Two sliding doors of 6.7 kg each hang from this member, which also ties together the top of a shed's front wall. Take y outward from the wall sheets' inner face, z from the wall's top, x from the middle. Each door hangs on two sliders 500 mm apart and travels 582 mm; the outermost slider reaches x = 1181. A slider's neck is 21 mm high and 48 mm long, centred at z = -20.5, and enters from behind. Its inner tabs, 31 mm high, reach forward to y = -24.

Wall sheets are screwed on at z = -10, x = ±707, ±855, ±1083 and ±1357; the gable on top at y = -14, x = ±100, ±470, ±840 and ±1210; a cover from below at z = -40, y = -14, x = 0 and ±550. Side frames leave 2820 mm of length. Wind adds 0.24 N/mm sideways, with props at x = ±714. We need 20,000 a year.

Three neighbours want flat faces in front, above and below, and the sliders want a slot behind. A box 28 mm deep and 40 mm high, open at the back between two 9 mm lips, gives all four.

The slot is 22 mm high, so the 21 mm necks run with 1 mm of play, while the 31 mm tabs cannot come out. The sliders ride on the lower lip's edge and go in at the open ends. Gable and cover screws stand at mid-depth, about 8 mm clear of the passing tabs.

In 1 mm galvanised steel the box takes the wind over the 1428 mm between props at about 84 MPa. It runs 2818 mm, nearly the full width, so it reaches every wall sheet as well as the doors' travel. It is roll-formed, with 3.2 mm pilots punched beforehand so that tapping screws hold in it directly.

CAD program (FreeCAD, mm):

```python
"""Track."""

import FreeCAD as App
import Part
from FreeCAD import Vector

FRAME_T = 1
PILOT_D = 3.2  # pilot holes for ST4.2 tapping screws
HALF_W = 1423
FRONT_BAND = 114
CORNER_BAND = 55
WALL_DEPTH = 12
LAP = 9
EDGE_GAP = 2
FRONT_LAP = HALF_W - CORNER_BAND - EDGE_GAP - LAP
FRAME_X = HALF_W - WALL_DEPTH
SCREW_IN = 10  # from a panel's ends to its screws
JAMB_LAP = 707
TRACK_H, FLANGE, LIP = 40, 28, 9
FLANGE_SCREW = FLANGE / 2


def both(values):
    return [side * v for v in values for side in (1, -1)]


def row(xs, y=0, z=0, axis=Vector(0, 0, 1)):
    """Pilot holes along x."""
    return [Part.makeCylinder(PILOT_D / 2, 4, Vector(x, y, z) - axis * 2, axis) for x in xs]


FRONT_WEBS = [HALF_W - CORNER_BAND - i * FRONT_BAND for i in range(5, 0, -1)]
FRONT_ROW = [JAMB_LAP, FRONT_LAP] + [x + FRONT_BAND / 2 for x in FRONT_WEBS[:4:2]]
FRONT_SCREWS = both(FRONT_ROW)
DOORWAY_SCREWS = (-550, 0, 550)
GABLE_SCREWS = (100, 470, 840, 1210)

t = FRAME_T
length = 2 * FRAME_X - 4


def bar(inset, radius):
    """The track's envelope, inset all round, with its long edges rounded."""
    box = Part.makeBox(
        length,
        FLANGE - 2 * inset,
        TRACK_H - 2 * inset,
        Vector(-length / 2, inset - FLANGE, inset - TRACK_H),
    )
    long_edges = [e for e in box.Edges if e.BoundBox.XLength > length / 2]
    return box.makeFillet(radius, long_edges)


inside = bar(t, t)
# the gap between the lips
mouth = Part.makeBox(
    length, 4 * t, TRACK_H - 2 * LIP, Vector(-length / 2, -FLANGE - 2 * t, LIP - TRACK_H)
)

holes = (
    row(FRONT_SCREWS, 0, -SCREW_IN, Vector(0, -1, 0))
    + row(both(GABLE_SCREWS), -FLANGE_SCREW)
    + row(DOORWAY_SCREWS, -FLANGE_SCREW, -TRACK_H)
)

result = bar(0, 2 * t).cut(inside).cut(mouth).cut(Part.makeCompound(holes)).removeSplitter()
Part.show(result)
```
